The monitor of a field recorder needs a frame that covers the screen's edge and carries three folding sunshade flaps. It sits on a flat aluminium plate. Datum: the centre of the picture, on the plate's face; y points down the picture.

The visible picture is 163 × 122 mm. Screws of 2.2 mm for plastic come from behind at (±95, ±55) and stand 5.5 mm proud of the plate.

Each flap turns on two 2 × 16 mm spring pins, pushed in from its ends. The side flaps are 144 mm long at the hinge, with axes at x = ±97, 11 mm above the plate. The top flap is 184 mm long, with its axis at y = −78.5, 15 mm above. The flaps get knocked by hands and wind, some 10 N at the tips, 92 to 120 mm out. Sun and drizzle. 600 a year.

Six hinge ears, four screw bosses and a bevelled window in one piece mean injection moulding; I choose ABS, in a black, UV-stabilised grade, as plain ABS turns brittle in the sun.

The frame is 201 × 154 mm and 8 mm high, hollow behind, with 2 mm walls. The window starts at the picture's 163 × 122 and widens by 3.5 mm a side toward the front, so an oblique look still reaches the picture's edge.

The ears are 3 mm thick and leave 0.3 mm at each end of a flap. Those for the top flap rise from the plate's level, as its axis lies 1.5 mm beyond the frame's edge. A 10 N knock along the hinge, 92 mm out, puts 10 × 92 / 147 = 6 N across each ear. It also pushes one ear outward with the full 10 N. The top flap's ears are the tallest: at the tip, 9.4 mm above the frame, that bends them with 10 × 9.4 / (7 × 2.8² / 6) = 10 MPa, a quarter of the 40 MPa or so that ABS bears.

The bosses have 1.7 mm holes, 6.5 deep, so the screws cut their own thread and don't bottom. The pin holes lie across the draw and are drilled in a jig. Five blank keys are moulded below the window.

The model, in CadQuery:

```python
"""Bezel."""

import math
import cadquery as cq


def tan(degrees):
    return math.tan(math.radians(degrees))


DRAFT = 1.5
SCREEN_VIEW = (163, 122)
BEZEL_SIZE, BEZEL_WALL = (201, 154, 8), 2
BEZEL_KEY, BEZEL_KEYS, BEZEL_KEY_PITCH, BEZEL_KEY_Y = (9, 3.5, 0.5), 5, 15, 71  # moulded in as blanks
BEZEL_SCREWS = [(x, y) for x in (-95, 95) for y in (-55, 55)]
FLAP_PIN = 2
FLAP_PIN_L = 16
SIDE_HINGE = (97, 11)
SIDE_FLAP = (92, 144, 100)
TOP_HINGE = (-78.5, 15)
TOP_FLAP = (120, 184)

FLAP_EYE = FLAP_PIN / 2  # radius of the ears' pin holes and of the flap's rolled eye; the spring pins press in both, so that the flap stays where it is put


def lug(x, width, y0, y1, height, z=0):
    """A drafted rib or block that stands on the level z."""
    draft = height * tan(0.6)
    return (
        cq.Workplane("XY", origin=(x, (y0 + y1) / 2, z))
        .rect(width, y1 - y0)
        .workplane(offset=height)
        .rect(width - 2 * draft, y1 - y0 - 2 * draft)
        .loft(ruled=True)
    )


def rounded_block(width, height, radius, depth):
    outline = cq.Sketch().rect(width, height).vertices().fillet(radius)
    return cq.Workplane("XY").placeSketch(outline).extrude(depth, taper=DRAFT)


def window(grow, depth):
    width, height = SCREEN_VIEW[0] + grow, SCREEN_VIEW[1] + grow
    return (
        cq.Workplane("XY")
        .rect(width, height)
        .workplane(offset=depth)
        .rect(width + 7, height + 7)
        .loft(ruled=True)
    )


BEZEL_PINS = ([((s * SIDE_HINGE[0], k * (SIDE_FLAP[1] / 2 + 3.3), SIDE_HINGE[1]), (0, -k, 0)) for s in (1, -1) for k in (-1, 1)]
              + [((k * (TOP_FLAP[1] / 2 + 3.3), *TOP_HINGE), (-k, 0, 0)) for k in (-1, 1)])


def bezel_moulding():
    width, height, depth = BEZEL_SIZE
    bezel = rounded_block(width, height, 3, depth)
    for k in (-1, 1):
        bezel = bezel.union(lug(k * (TOP_FLAP[1] / 2 + 1.8), 3, TOP_HINGE[0] - 3.2, TOP_HINGE[0] + 4, TOP_HINGE[1] + 2.4))
    bezel = bezel.cut(rounded_block(width - 2 * BEZEL_WALL, height - 2 * BEZEL_WALL, 1, depth - BEZEL_WALL))

    # the window's bevel
    bezel = bezel.union(window(2 * BEZEL_WALL, depth)).cut(window(0, depth))

    keys = (
        cq.Workplane("XY", origin=(0, BEZEL_KEY_Y, depth))
        .rarray(BEZEL_KEY_PITCH, 1, BEZEL_KEYS, 1)
        .slot2D(*BEZEL_KEY[:2])
        .extrude(BEZEL_KEY[2], taper=20)
    )
    bezel = bezel.union(keys)

    for x, y in BEZEL_SCREWS:
        boss = cq.Solid.makeCone(2.3, 2.4, depth - 1, pnt=cq.Vector(x, y, 0))
        bezel = bezel.union(cq.Workplane(obj=boss))
    bezel = bezel.cut(cq.Workplane("XY").pushPoints(BEZEL_SCREWS).circle(1.7 / 2).extrude(depth - 1.5))

    for s in (-1, 1):
        for y in (-SIDE_FLAP[1] / 2 - 3.3, SIDE_FLAP[1] / 2 + 0.3):
            bezel = bezel.union(lug(s * SIDE_HINGE[0], 5.6, y, y + 3, SIDE_HINGE[1] + 2.8 - depth, z=depth))
    return bezel


bezel = bezel_moulding()
for origin, direction in BEZEL_PINS:
    pin = cq.Solid.makeCylinder(FLAP_EYE, FLAP_PIN_L, cq.Vector(*origin), cq.Vector(*direction))
    bezel = bezel.cut(cq.Workplane(obj=pin))

result = bezel
```
